A robot's camera fork turns endlessly on this shaft, with its cables inside. Depths are below the top of the fork's 4 mm floor, which has a 24 mm bore and four M3 threads on a 32 mm circle. A 24 mm lip seal runs at 5.5 to 9.5 mm; 20 mm bearings lie at 11 to 18 and 31 to 38 mm, with a 13 mm spacer between their inner rings. A 20 mm pulley fills 38 to 52 mm, with its set screw at 48 mm, and an M20 × 1 nut follows to 58 mm. A slip ring, 12.5 mm across, rises inside to 34 mm; above it a soft 10.2 mm sleeve must be gripped at 26 to 32 mm. The slip ring's 25 mm flange lies at 60 mm. The fork brings 83 N sideways, 117 mm above the floor, and 0.6 N m. Rain reaches the seal. 100 a year.

Seal land, bearing seats and thread have to run true to each other, so they are turned in one chucking. Stainless 303 machines well and keeps the seal's track free of rust. A flange 40 mm across and 3 mm thick lies on the fork's floor. The land is 24 mm, and its step down to 19.99 mm is the shoulder against which the nut clamps pulley and bearings. The bore is 10 mm above, to grip the sleeve, and 13.5 mm below 32.5 mm depth, which leaves 0.5 mm round the slip ring. At the upper bearing the shock gives 83 N × 131.5 mm = 10.9 N m, or 15 MPa. A relief 2 mm wide ends the thread and still leaves a 2.4 mm wall. A milled flat takes the pulley's set screw. The foot ends 1 mm above the slip ring's flange.

The part in OpenSCAD (millimetres):

```openscad
// Pan spindle. Hollow, for the slip ring; M20 x 1 at its foot, and a flat for the pulley's set screw. z runs up, and the top of the fork's floor lies at z = 65

$fn = 96;
eps = 0.01;

CLEAR_M3 = 3.4;
BASE_TOP = 60;
RING_Z = BASE_TOP + 1;
PLATFORM_T = 4;
SEAT_FIT = 0.01;  // off the shafts in the camera's bearings
BOSS_Z = 27;
PAN_BEARING_W = 7;
PAN_SPACER_L = 13;
SPINDLE_D = 20;
SPINDLE_Z = 6;
SEAL_LAND_D = 24;
SPINDLE_FLANGE_D = 40;
SPINDLE_SCREW_R = 16;
PLATFORM_Z = RING_Z + PLATFORM_T;
PAN_SHOULDER = BOSS_Z + 2 * PAN_BEARING_W + PAN_SPACER_L;

function ring_of(r, count, start = 0) =
    [for (k = [0 : count - 1]) let (a = start + 360 * k / count) [r * cos(a), r * sin(a)]];

// A round piece from the (radius, z) points of its half section.
module turned(points) {
    rotate_extrude() polygon(points);
}

// Holes down from z at each place, through a sheet of the given depth.
module drill(places, z, d, depth) {
    for (p = places)
        translate([p[0], p[1], z - depth - eps])
            cylinder(d = d, h = depth + 0.5 + eps);
}

SPINDLE_TOP = PLATFORM_Z + 3;
SPINDLE_SCREWS = ring_of(SPINDLE_SCREW_R, 4, 45);
PAN_PULLEY_Z = 13;
SPINDLE_OUTSIDE = [
    [SPINDLE_D / 2 - 0.8, SPINDLE_Z],
    [(SPINDLE_D - SEAT_FIT) / 2, SPINDLE_Z + 0.8],
    [(SPINDLE_D - SEAT_FIT) / 2, PAN_SHOULDER],
    [SEAL_LAND_D / 2 - 0.5, PAN_SHOULDER],
    [SEAL_LAND_D / 2, PAN_SHOULDER + 1],
    [SEAL_LAND_D / 2, PLATFORM_Z],
    [SPINDLE_FLANGE_D / 2, PLATFORM_Z],
    [SPINDLE_FLANGE_D / 2, SPINDLE_TOP]
];
SPINDLE_BORE = 10;
CAPSULE_BORE = 13.5;
CAPSULE_Z = 32.5;
SPINDLE_FLAT = 9.3;
SPINDLE_RELIEF = [PAN_PULLEY_Z, 2, 18.4];  // z, width, root diameter

module spindle() {
    z = SPINDLE_RELIEF[0];
    width = SPINDLE_RELIEF[1];
    root = SPINDLE_RELIEF[2];

    difference() {
        turned(concat(
            [[CAPSULE_BORE / 2, SPINDLE_Z]],
            SPINDLE_OUTSIDE,
            [
                [SPINDLE_BORE / 2, SPINDLE_TOP],
                [SPINDLE_BORE / 2, CAPSULE_Z],
                [CAPSULE_BORE / 2, CAPSULE_Z]
            ]
        ));
        turned([[root / 2, z], [SPINDLE_D, z], [SPINDLE_D, z + width], [root / 2, z + width]]);
        translate([SPINDLE_FLAT, -6, z + 1])
            cube([4, 12, 6]);
        drill(SPINDLE_SCREWS, SPINDLE_TOP, CLEAR_M3, 3);
    }
}

spindle();
```
